- Holds the lower bearing of a combat robot's weapon shaft between two welded steel keels.
- Datum: the shaft's axis, at the bearing's upper face; x across, y forward, z up.
- Bearing: self-aligning roller, 30 x 62 x 25 mm, from z = 0 down to −25. It must not move up, and it goes in from below.
- The shaft is 38 mm in diameter above z = 0.
- Keels: 4 mm thick, inner faces at x = ±58, front edges at y = 40. Each has two 9 mm holes at y = 6 and 26, z = −11.
- A sprocket's hub ends at z = 21. A nut of 44 mm diameter sits under the bearing.
- Load: 20 kN sideways in any direction, for about 3 ms.
- The keels can't be machined after welding.
- One a year.

The keels can't be bored, so the seat belongs in a loose block that bridges them. It is 116 mm wide to fill the gap and is milled from 6061, which is light and stiff at this bulk. On the seat, 20 kN gives only 20,000 / (62 x 25) = 13 MPa.

Two M8 threads in each side meet the keels' holes. Fore and aft, the four screws share the load at 5 kN each. The threads are 18 mm deep, and the drilled holes stop more than 7 mm from the bearing.

The seat is 61.98 mm, a press fit, open below. A 3 mm lip on top stops the ring from rising, and its 55 mm opening passes the 38 mm shaft freely. In front and behind, 7 mm of wall remains, and the front face stays 2 mm inside the keels' edges. The rear corners carry little, so they are cut off at a slant. Outline and seat are milled in one set-up from below.

CAD program (FreeCAD, mm):

```python
"""Bearing block. Here z counts from 124 mm above the bearing's upper face, so that face lies at z = -124."""

import FreeCAD as App
import Part
from FreeCAD import Vector

SIDES = (-1, 1)
KEEL_X = 58
LOWER_BEARING = (30, 62, 25)
LOWER_RING = -124
SEAT_FIT, LIP_T, LIP_W = 0.02, 3, 3.5  # how much smaller the seat is than the bearing, for a press fit; the lip's height and width
LOCK_Z = LOWER_RING - LOWER_BEARING[2]
FOOT_OUTLINE, FOOT_SCREWS = ((16, -38, 10), (KEEL_X, -4, 2), (KEEL_X, 38, 2)), (6, 26)  # the lower bearing's block
FOOT_SCREW_Z = -135
SIDE_TAPPED = 18
SIDE_DRILLED = 20


def mirrored(points):
    """The points, then their mirror images about x = 0 in reverse."""
    return [*points, *((-x, *rest) for x, *rest in reversed(points))]


def prism(corners, z, height):
    """A solid standing at z on corners (x, y, radius), with its upright edges rounded."""
    points = [Vector(x, y, z) for x, y, _ in corners]
    solid = Part.Face(Part.makePolygon(points + points[:1])).extrude(Vector(0, 0, height))
    for x, y, radius in corners:
        middle = Vector(x, y, z + height / 2)
        edges = [e for e in solid.Edges if e.CenterOfMass.distanceToPoint(middle) < 0.01]
        solid = solid.makeFillet(radius, edges)
    return solid


def side_holes(half, places):
    """Holes for M8 screws in both sides of a block, at (y, z)."""
    holes = []
    for s in SIDES:
        for y, z in places:
            start, inward = Vector(s * half, y, z), Vector(-s, 0, 0)
            holes.append(Part.makeCylinder(6.8 / 2, SIDE_DRILLED, start, inward))
            holes.append(Part.makeCylinder(8 / 2, SIDE_TAPPED, start, inward))
    return holes


FOOT_HOLES = side_holes(KEEL_X, [(y, FOOT_SCREW_Z) for y in FOOT_SCREWS])

_, d, width = LOWER_BEARING
block = prism(mirrored(FOOT_OUTLINE), LOCK_Z, width + LIP_T)
block = block.cut(Part.makeCylinder(d / 2 - LIP_W, width + LIP_T, Vector(0, 0, LOCK_Z)))
block = block.cut(Part.makeCylinder((d - SEAT_FIT) / 2, width, Vector(0, 0, LOCK_Z)))
for hole in FOOT_HOLES:
    block = block.cut(hole)

result = block.removeSplitter()
Part.show(result)
```
